Between the lower and upper frame of a small warehouse vehicle stand eight uprights that carry the deck and a screen mast.

Requirements:
- Span from a steel plate at height 105 mm to the underside of another at 268 mm. Both are 5 to 6 mm thick, and in some places both are unbroken over the upright's ends.
- Carry 800 N along the axis. This covers full payload on an uneven floor, and a 100 N push at the mast's screen.
- Leave room for a castor's screw and its 20 mm washer on the lower plate, centred 26 mm and 38 mm off the upright's axis in the two plan directions.
- One design for all eight places; 3,200 a year.
- Dry indoor use.

Eight equal uprights between two parallel plates call for a length of stock with square ends. I take 25 mm square S235 tube with a 2 mm wall, sawn to 163 mm and welded at both ends.

Strength does not set the size: 800 N on about 174 mm² is under 5 MPa. The tube's flat sides give a straight weld on each plate. Its nearest corner stays about 30 mm from the castor screw's axis, well clear of the 10 mm washer radius.

Where both plates are unbroken, welding seals the tube, and the heated air would blow out through the last of the weld. A 5 mm hole in one wall, 30 mm from the end, lets it escape. The hole is the only feature besides the saw cuts.

The model, in CadQuery:

```python
"""Post. Its lower end is at Z 0, which is the lower plate's top face, at height 105 mm in the vehicle."""

import cadquery as cq

BRIDGE_Z = 105
TUBE, TUBE_WALL = 25, 2
TOP_Z = 274
TOP_T = 6

POST_L = TOP_Z - TOP_T - BRIDGE_Z
VENT_PLANE, VENT_D = cq.Plane(origin=(-TUBE / 2, 0, 30), xDir=(0, 1, 0), normal=(-1, 0, 0)), 5
length = POST_L

bore = (
    cq.Workplane("XY")
    .rect(TUBE - 2 * TUBE_WALL, TUBE - 2 * TUBE_WALL)
    .extrude(length)
    .edges("|Z")
    .fillet(TUBE_WALL)
)
vent = cq.Workplane(VENT_PLANE).circle(VENT_D / 2).extrude(-TUBE_WALL)

post = (
    cq.Workplane("XY")
    .rect(TUBE, TUBE)
    .extrude(length)
    .edges("|Z")
    .fillet(2 * TUBE_WALL)
    .cut(bore)
    .cut(vent)
)

result = post
```
